- A docking pod closes a gap in which a finger could be caught. An upright light beam watches each side of it, and this block carries the beam's lower sensor.
- Datum: midway between the sensor's two M2 threads, 7 mm apart on a level line.
- Sensor: 19 x 10 x 3.5 mm, 3 g. Its upper edge, where the beam leaves, is 5 mm above the datum; the beam runs 8.5 mm toward the port's middle.
- Behind: a bulkhead with two M3 threads, 11 and 21 mm below the datum.
- In front: a cover panel, its inner face 18 mm from the bulkhead. The sensor has to sit as close to it as it can without touching.
- Outward, a standoff leaves 13 mm of room.
- The block goes on from the front with its sensor already fitted.
- Two per port, 800 a year; clean room.

The panel fixes the depth: 18 mm less the sensor's 3.5 and a gap of 0.5 leaves a block 14 mm thick. It is milled from 6061 bar and anodised.

A screw head in front of the sensor would not fit into half a millimetre. The M2 screws therefore come from behind, in counterbores 9 mm deep that leave 5 mm under their heads. Those counterbores are 4.5 mm across and 7 mm apart, which asks for some width: at 14 mm a wall of 1.25 mm remains outside each.

The block's own M3 screws must be reached with the sensor in place, so the block runs down below it, 32 mm long in all. The upper counterbore ends 2.75 mm under the sensor's lower edge. The block's top is level with the sensor's, so nothing stands in the beam.

The part in build123d (millimetres):

```python
"""Sill sensor block, lying on its back: +Y is up and +Z looks to the panel. The origin is on the bulkhead's face, straight behind the datum."""

from build123d import *

def grid(us, vs):
    return [(u, v) for u in us for v in vs]


def pair(half, middle=0):
    return (middle - half, middle + half)


CLEAR = {2: 2.4, 3: 3.4, 4: 4.5, 5: 5.5, 6: 6.6, 8: 9}
COUNTERBORE = {2: 4.5, 3: 6.5, 4: 8, 5: 10, 6: 11, 8: 15}
SINK = {3: 3.5, 4: 4.5, 5: 5.5, 6: 6.5}
SEAM = 0.5
STANDOFF = 18
BEAM_T = 3.5
BEAM_HOLES = grid((5, 12), [-5])
HAND_BLOCK_T = STANDOFF - SEAM - BEAM_T
HAND_SCREW_SINK = 9
SENSOR_MIDDLE = sum(u for u, _ in BEAM_HOLES) / 2
SILL_BLOCK_W, SILL_BLOCK_Z, SILL_BLOCK_HOLES, SILL_SENSOR_HOLES = 14, (-27, 5), grid([0], pair(5, -16)), [(u - SENSOR_MIDDLE, 0) for u, _ in BEAM_HOLES]
HANG = (Align.CENTER, Align.CENTER, Align.MAX)
TURNS = {"+X": (0, 90, 0), "-X": (0, -90, 0), "+Y": (-90, 0, 0), "-Y": (90, 0, 0), "+Z": (0, 0, 0), "-Z": (180, 0, 0)}


def at(way, level, point=(0, 0), turn=0):
    """A place on the face that looks that way and lies at that level; its z points out of the face."""
    xyz = list(point)
    xyz.insert("XYZ".index(way[1]), level)
    return Pos(*xyz) * Rot(*TURNS[way]) * Rot(0, 0, turn)


def on(way, level, points, turn=0):
    return [at(way, level, point, turn) for point in points]


def block(xs, ys, zs, mode=Mode.ADD):
    with Locations((sum(xs) / 2, sum(ys) / 2, sum(zs) / 2)):
        Box(abs(xs[1] - xs[0]), abs(ys[1] - ys[0]), abs(zs[1] - zs[0]), mode=mode)


def drill(places, d, depth):
    with Locations(*places):
        Cylinder(d / 2, depth, align=HANG, mode=Mode.SUBTRACT)


def counterbore(places, m, thickness, sink=None):
    drill(places, CLEAR[m], thickness)
    drill(places, COUNTERBORE[m], sink or SINK[m])


width = SILL_BLOCK_W
zs = SILL_BLOCK_Z
holes = SILL_BLOCK_HOLES
sensor_holes = SILL_SENSOR_HOLES

with BuildPart() as holder:
    block(pair(width / 2), zs, (0, HAND_BLOCK_T))
    counterbore(on("+Z", HAND_BLOCK_T, holes), 3, HAND_BLOCK_T)
    counterbore(on("-Z", 0, sensor_holes), 2, HAND_BLOCK_T, HAND_SCREW_SINK)

result = holder.part
```
